- The lower of two hinge plates for a swing-out stabiliser leg on a glazing robot; 120 a year.
- Datum: the hinge axis, in the plate's own plane. The axis leans out by 13 degrees at the top.
- Inward, the chassis wall is 44.4 mm from the axis at the plate's underside; the plate is welded to it.
- The leg's root is a bar 30 mm wide and 50 high, centred on the axis. It turns 90 degrees, from pointing rearward to pointing outward, on a 13 mm pin.
- From 62 mm off the axis the leg is a tube 40 mm wide and 60 high. That is higher than the gap between the plates, so its end must swing past their edges.
- A removable 16 mm pin, dropped through both plates, must lock the leg in either position.
- A 16 mm round post, welded between the plates 23.2 mm forward and 42 mm outward, stops the leg when it is out.
- Load: 1.4 kN upward at the roller, 450 mm from the axis. The plates stand 51 mm apart.
- Wet, dirty sites.

One lock hole can serve both positions. The leg's faces lie 15 mm from the axis whether it is folded or out, so a 16 mm pin centred 23.2 mm rearward and 23.2 mm outward stands 0.2 mm off the face in each case. The hole is 16.5 mm, for a pin pulled by hand with grit about.

The roller's load makes 1.4 x 0.45 = 0.63 kN m, which the plates take as a couple 61 mm apart: 10.3 kN each. In 10 mm plate the 13 mm pin then bears with 79 MPa, easy for S355.

The outline is laser-cut. It runs straight along the chassis wall for a seam 85 mm long, reaches 60 mm outward to take in the post, and slopes away at the rear outer corner, so that the end of the leg's tube swings past with 2 mm to spare. The pin hole is reamed in line with the upper plate's after welding.

The part in build123d (millimetres):

```python
"""Leg bottom plate."""

import math
from build123d import *

PLATE = 10  # the usual plate
END_PLAY = 0.2
SIDE_PLAY = 0.5
EYE_HOLE = 13
LOCK_HOLE = 16.5
EDGE_BREAK = 0.3  # on the upper plate only
TRAY_HALF = 226
TRAY_THICK = 5
BULKHEADS = (-840, -571, -261)
COVER_OUT = TRAY_HALF + TRAY_THICK
LEG_X = -305
LEG_TILT = 13
ROLLER_D = 90
LEG_TUBE = (40, 60, 4, 8)
LEG_BLOCK = (30, 50)
LEG_LOCK = (-23.2, 23.2)
LEG_RIB = -24
LEG_HALF, LEG_INSET = LEG_BLOCK[1] / 2 + SIDE_PLAY, (LEG_TUBE[0] - LEG_BLOCK[0]) / 2 - LEG_TUBE[2]
LEG_Y = COVER_OUT + ROLLER_D / 2 + LEG_INSET + END_PLAY


def sin(angle):
    return math.sin(math.radians(angle))


def cos(angle):
    return math.cos(math.radians(angle))


def tan(angle):
    return math.tan(math.radians(angle))


def line_through(corners, closed=False):
    """Straights through corners (x, y); a third number rounds that corner."""
    points, edges, stops = [Vector(*corner[:2]) for corner in corners], [], []
    for k, corner in enumerate(corners):
        here = points[k]
        if len(corner) < 3 or not closed and k in (0, len(corners) - 1):
            stops.append((here, None, here))
            continue
        back, on = (points[k - 1] - here).normalized(), (points[(k + 1) % len(points)] - here).normalized()
        half = back.get_angle(on) / 2
        reach = corner[2] / tan(half)
        stops.append((here + back * reach, here + (back + on).normalized() * (corner[2] / sin(half) - corner[2]), here + on * reach))
    for k, (start, middle, end) in enumerate(stops):
        if middle is not None:
            edges.append(Edge.make_three_point_arc(start, middle, end))
        if (closed or k + 1 < len(stops)) and (end - stops[(k + 1) % len(stops)][0]).length > 1e-4:
            edges.append(Edge.make_line(end, stops[(k + 1) % len(stops)][0]))
    return edges


def outline(corners):
    face = Face(Wire(line_through(corners, closed=True)))
    return face if face.normal_at().Z > 0 else -face


def rims(part, axis):
    """The edges round the faces that stand square to an axis."""
    return [edge for face in part.faces().filter_by(axis) for edge in face.outer_wire().edges()]


def leg_plate_outline(z):
    """z is the plate's underside. The hinge leans out, so that the leg sinks as it swings out."""
    wall = (TRAY_HALF - LEG_Y - z * sin(LEG_TILT)) / cos(LEG_TILT)
    rib = [(-45, LEG_RIB, 10), (BULKHEADS[1] - LEG_X, LEG_RIB, 8), (BULKHEADS[1] - LEG_X, wall)]  # on the upper plate only, to stiffen the chassis wall
    return outline([(40, wall), (40, 60, 16), (5, 60, 10), (-45, 34, 14), *(rib if z > 0 else [(-45, wall)])])


z = -LEG_HALF - PLATE

with BuildPart() as plate:
    extrude(leg_plate_outline(z), PLATE)
    if z > 0:
        chamfer(rims(plate, Axis.Z), EDGE_BREAK)
    Hole(EYE_HOLE / 2)
    with Locations(LEG_LOCK):
        Hole(LOCK_HOLE / 2)

result = plate.part
```
